This sheet builds up the 40 mm long core that carries a servo rotor's magnets. The core is pressed onto a knurled shaft seat, 32.05 mm across, and passes 14.3 N m at peak.

There are eight poles in two rows, one on each half of the core. The second row is turned 5° from the first to smooth the torque. Magnets are 20 mm wide with a flat underside, 33 mm from the axis, and a round top at radius 36.7. They are glued on, and a band is wound tightly round them. They have to sit at the right angle while the glue cures. Speed goes up to 5000 rpm. Tooling money is short, so avoid a second sheet shape. We build 6000 rotors a year.

One shape has to give two rows 5° apart. The pole flats therefore stand 2.5° off the four stacking holes. Forty sheets go on one way up and forty turned over, and the holes line up both times.

The sheets are stamped from 0.5 mm M400-50A, the grade and thickness that suit a stator core as well, and glued under an insulating coat. That makes 80 a rotor.

Each flat lies 33 mm from the axis and is 20.6 mm wide, so a magnet drops in with 0.3 mm a side. The ribs left between the flats rise about 1.1 mm and set the magnets' angle. At 71.2 mm across they end 1.1 mm below the magnets' crowns, so the band bears on the magnets only.

The 32 mm bore grips the shaft seat by 0.05 mm, and the knurl bites into it. The stacking holes are 5 mm, on a 50 mm circle.

CAD program (FreeCAD, mm):

```python
"""Rotor lamination. The poles stand half the skew off the stacking holes; the rear half of the core is turned over on the stacking pins."""

from math import cos, radians, sin

import FreeCAD as App
import Part
from FreeCAD import Vector

SHEET_T = 0.5
POLES = 8
ROTOR_D = 71.2
MAGNET_SEAT = 33
MAGNET_W = 20
SKEW = 5  # between the two rows of magnets; with the magnets' width it keeps cogging near 1% of the rated torque
ROTOR_BORE = 32
STACKING_PCD = 50
STACKING_D = 5


def polar(radius, angle):
    return radius * cos(radians(angle)), radius * sin(radians(angle))


def bolt_circle(pcd, count, start):
    return [polar(pcd / 2, start + k * 360 / count) for k in range(count)]


STACKING_HOLES = bolt_circle(STACKING_PCD, 4, 45)

sheet = Part.makeCylinder(ROTOR_D / 2, SHEET_T)

pocket_w = MAGNET_W + 0.6
pocket = Part.makeBox(5, pocket_w, SHEET_T, Vector(MAGNET_SEAT, -pocket_w / 2, 0))
upright = [e for e in pocket.Edges if abs(e.CenterOfMass.z - SHEET_T / 2) < 0.01]
pocket = pocket.makeFillet(0.3, upright)

cutters = [
    pocket.rotated(Vector(0, 0, 0), Vector(0, 0, 1), SKEW / 2 + k * 360 / POLES)
    for k in range(POLES)
]
cutters.append(Part.makeCylinder(ROTOR_BORE / 2, SHEET_T))
for x, y in STACKING_HOLES:
    cutters.append(Part.makeCylinder(STACKING_D / 2, SHEET_T, Vector(x, y, 0)))

result = sheet.cut(cutters).removeSplitter()
Part.show(result)
```
